- A crank arm for a small walking machine: it joins a crank pin to the crank's centre journal.
- Journal end: 7.8 mm in diameter with flats 5.0 mm apart, 2.7 mm long, behind a shoulder 11.8 mm across. A 12 mm washer presses from the other side.
- Crank pin: 12.75 mm from the journal's axis. Its nut has a neck 4.55 mm across and 2.7 mm long, and a hexagon flange 8 mm across flats. A 9 mm washer lies opposite.
- Both are M3 threads that clamp with about 500 N.
- The journal carries one such arm at each end, and their pins stand half a turn apart.
- Torque: 0.1 N m at stall, 60 rpm.
- Fixed posts 8 mm across stand 33 mm from the axis.
- The builder should not be able to fit it the wrong way round.
- 400 a year, for indoor use.

Clamping decides the size. The pin's washer reaches 12.75 + 4.5 = 17.25 mm from the axis and the hexagon's corners 17.4 mm. A 35 mm disc supports both fully and clears the posts by 11 mm.

I laser-cut it from 3 mm acetal. The journal's shoulder bears on 66 mm², so 500 N gives 7.6 MPa. Under the hexagon it is 39 mm² and 13 MPa. Friction at the shoulder carries the torque, and the flat only sets the angle, so the centre hole has 0.05 mm of play on it.

The pin hole is reamed to 4.6 mm to hold the neck square. Both necks end inside the sheet, which leaves the faces to take the clamping.

Two flats would also let the arm onto the journal half a turn round, and both pins would then lie in line. So the centre hole has a single flat, 2.55 mm from the axis on the pin's side. There is only one pin hole, since a second one opposite would let the pin in on the wrong side. The bare disc still goes on with either face to the journal.

I ask the journal's designer for one flat at each end instead of two, 2.5 mm from the axis and on opposite sides. On a journal with two flats this arm would still go on either way.

The model, in FreeCAD:

```python
"""Keyed web. Its one flat lies on the pin's side, so it goes onto a journal with one flat at one angle only; either face may lie on the journal."""

import FreeCAD as App
import Part
from FreeCAD import Vector

SHEET = 3                           # extruded, and sold +-0.15; both necks are shorter than the thinnest sheet
UNIT = 0.85
THROW = 15 * UNIT
WEB_D = 35
NECK_HOLE = 4.6
KEY_D, KEY_FLAT, KEY_PLAY = 7.8, 2.5, 0.1                 # the journal's flat is measured from the axis


def single_d(diameter, flat, height):
    """A cylinder with one flat across +x, so far from the middle."""
    cylinder = Part.makeCylinder(diameter / 2, height)
    box = Part.makeBox(diameter, diameter + 1, height, Vector(flat - diameter, -(diameter + 1) / 2, 0))
    return cylinder.common(box)


centre = single_d(KEY_D + KEY_PLAY, KEY_FLAT + KEY_PLAY / 2, SHEET)

disc = Part.makeCylinder(WEB_D / 2, SHEET)
disc = disc.cut(Part.makeCylinder(NECK_HOLE / 2, SHEET, Vector(THROW, 0, 0)))
disc = disc.cut(centre).removeSplitter()

result = disc
Part.show(result)
```
